Design the case of a small greased gearbox that turns a toy's light ring. Zero is the output gear's axis; x and y lie across it and z points to the cover, which closes the case at z = 1.8.

- Output gear: 16.5 mm across, journal 5.8 mm.
- Two steel pins, 1 × 10, at (8.48, -5.30) and (15.90, -2.30). Their gears are 12.5 mm across and start at z = -6.1 and -4.0.
- A pawl with a 3.6 mm eye turns at (-8.6, 5.9), between z = -7 and -5.1. It takes 71 N at the ring's stop (0.4 N m, on a pin 5.6 mm from the output gear's axis), and its tail then presses down with 10 N at (-12, 4).
- The pawl's spring, 1.9 mm across, pushes along +x at y = 1.85 from x = -13.1.
- An angle sensor sits outside on z = -7.9, with 1.2 mm pegs at (±3.8, -5).
- The cover, 0.7 mm thick, has 1.6 mm screw holes at (-10.7, -6.4) and (18, 7.7), a 3.25 mm hole at (-8.6, 5.9), and blind holes that take the steel pins' other ends.

A board lies at y = 10 and the floor at y = -14.9. 100,000 a year.

One moulding sets the output gear's axis and both pins, so the distances between their gears depend on a single tool. PA6 is tough and stands grease. The wall is 0.7 mm, and the outline follows the gears, from y = -12.9 to 9.7.

The steel pins press into blind holes of 0.99 mm, in bosses that rise to 0.1 mm below each gear. The journal runs in a 5.96 mm bore in the floor.

The pawl's 71 N decides the pillar. It is 3.4 mm thick where the pawl turns. A slimmer tip carries on past the rim into the cover, so the pillar is held at both ends and doesn't bend as a free stub. The tip also locates the cover.

Two ribs guide the spring. The upper one ends at y = 4.0 and takes the pawl's tail. Two 2.9 mm bosses receive the cover's screws, and two holes in the floor take the sensor's pegs. All of it draws toward the rim, without slides.

CAD program (OpenSCAD, mm):

```openscad
// Gear case.

$fn = 96;

RIB_DRAFT = 0.6;
PILOT_D = 1.1;
BOSS_D = 2.9;
PILOT_DEPTH = 4.5;
MODULE = 0.4;
PINION_TEETH = 10;
WHEEL_TEETH = 30;
OUTPUT_TEETH = 40;
STAGE_ANGLES = [-32, 22, 118];
CASE_BACK = -7.9;
CASE_RIM = 1.8;
CASE_WALL = 0.7;
CASE_LINE = [[-13.9, 9.7], [19.6, 9.7], [23.5, 1], [23.5, -7.6], [13.5, -12.9], [4.5, -12.9], [-12.3, -8], [-13.9, -3]];
CASE_CORNER = 3;
CASE_SCREWS = [[-10.7, -6.4], [18, 7.7]];
PAWL_FACE = -7;
PAWL_THICK = 1.9;
JOURNAL_BORE = 5.96;
CLUSTER_FACES = [-4.9, -2.8];  // wheels that overlap are 0.7 apart
CLUSTER_HUB = 1.2;
PIN_D = 1;
PAWL_PIVOT = [-8.6, 5.9];
PILLAR_D = 3.4;
PILLAR_TIP_D = 3.1;
PAWL_TAIL = [-3.7, -1.9];
SPRING_D = 1.9;
SPRING_Y = 1.85;
SENSOR_PEGS = [[-3.8, -5], [3.8, -5]];
SENSOR_PEG_D = 1.2;
EPS = 0.01;

function polar(radius, degrees, centre = [0, 0]) = centre + radius * [cos(degrees), sin(degrees)];

SECOND_AT = polar(MODULE * (OUTPUT_TEETH + PINION_TEETH) / 2, STAGE_ANGLES[0]);
FIRST_AT = polar(MODULE * (WHEEL_TEETH + PINION_TEETH) / 2, STAGE_ANGLES[1], SECOND_AT);
CASE_FLOOR = CASE_BACK + CASE_WALL;
COVER_FACE = CASE_RIM + CASE_WALL;
PIN_FOOT = CASE_BACK + 0.3;
PIN_SEATS = [  // where a pin stands in a blind hole, and the face on which its gear runs
    [SECOND_AT, CLUSTER_FACES[0] - CLUSTER_HUB],
    [FIRST_AT, CLUSTER_FACES[1] - CLUSTER_HUB]
];
SPRING_START = CASE_LINE[0].x + CASE_WALL + 0.1;

// The case's outline with its rounded corners, moved inward.
module outline(inset = 0) {
    offset(r = CASE_CORNER - inset) offset(delta = -CASE_CORNER) polygon(CASE_LINE);
}

module case_body() {
    hull() {
        translate([0, 0, CASE_RIM - EPS]) linear_extrude(EPS) outline();
        translate([0, 0, CASE_BACK]) linear_extrude(EPS)
            outline((CASE_RIM - CASE_BACK) * tan(RIB_DRAFT));
    }
}

module case_room() {
    hull() {
        translate([0, 0, CASE_RIM]) linear_extrude(EPS) outline(CASE_WALL);
        translate([0, 0, CASE_FLOOR]) linear_extrude(EPS)
            outline(CASE_WALL + (CASE_RIM - CASE_FLOOR) * tan(RIB_DRAFT));
    }
}

module block(x0, x1, y0, y1, z0, z1) {
    translate([x0, y0, z0]) cube([x1 - x0, y1 - y0, z1 - z0]);
}

// A round post or core pin, d across at its tip; its root runs on by EPS.
module post(at, root, tip, d, draft = RIB_DRAFT) {
    height = abs(tip - root) + EPS;
    translate([at.x, at.y, root])
        rotate([tip < root ? 180 : 0, 0, 0])
            translate([0, 0, -EPS])
                cylinder(h = height, r1 = d / 2 + height * tan(draft), r2 = d / 2);
}

// A pilot hole for a tapping screw, with its lead-in.
module pilot(at, top, depth = PILOT_DEPTH, d = PILOT_D) {
    post(at, top, top - depth, d, 0);
    post(at, top, top - 0.25, d, 35);
}

tail = PAWL_PIVOT.y + PAWL_TAIL.y;
seat = PAWL_FACE + PAWL_THICK + 0.2;

difference() {
    union() {
        difference() {
            case_body();
            case_room();
        }
        for (pin = PIN_SEATS) {
            post(pin[0], CASE_FLOOR, pin[1] - 0.1, 2.6);
            post(pin[0], CASE_BACK, PIN_FOOT - CASE_WALL, 2.6);
        }
        for (at = CASE_SCREWS)
            post(at, CASE_FLOOR, CASE_RIM, BOSS_D);
        // the pawl's pillar, whose tip also locates the cover
        post(PAWL_PIVOT, CASE_FLOOR, seat, PILLAR_D, 0);
        post(PAWL_PIVOT, seat, COVER_FACE, PILLAR_TIP_D);
        // two ribs guide the spring; the upper one is the pawl's stop
        for (y = [[SPRING_Y + SPRING_D / 2 + 0.2, tail],
                  [SPRING_Y - SPRING_D / 2 - 1.1, SPRING_Y - SPRING_D / 2 - 0.2]])
            block(SPRING_START - 0.5, SPRING_START + 2.2, y[0], y[1], CASE_FLOOR - EPS, PAWL_FACE + PAWL_THICK);
    }
    post(PAWL_PIVOT, COVER_FACE, COVER_FACE - 5, 1.4);
    for (pin = PIN_SEATS)
        pilot(pin[0], pin[1] - 0.1, pin[1] - 0.1 - PIN_FOOT, PIN_D - 0.01);
    for (at = CASE_SCREWS)
        pilot(at, CASE_RIM);
    post([0, 0], CASE_BACK, CASE_FLOOR + EPS, JOURNAL_BORE, 0);
    for (at = SENSOR_PEGS)
        post(at, CASE_BACK, CASE_FLOOR + EPS, SENSOR_PEG_D - 0.04, 0);
}
```
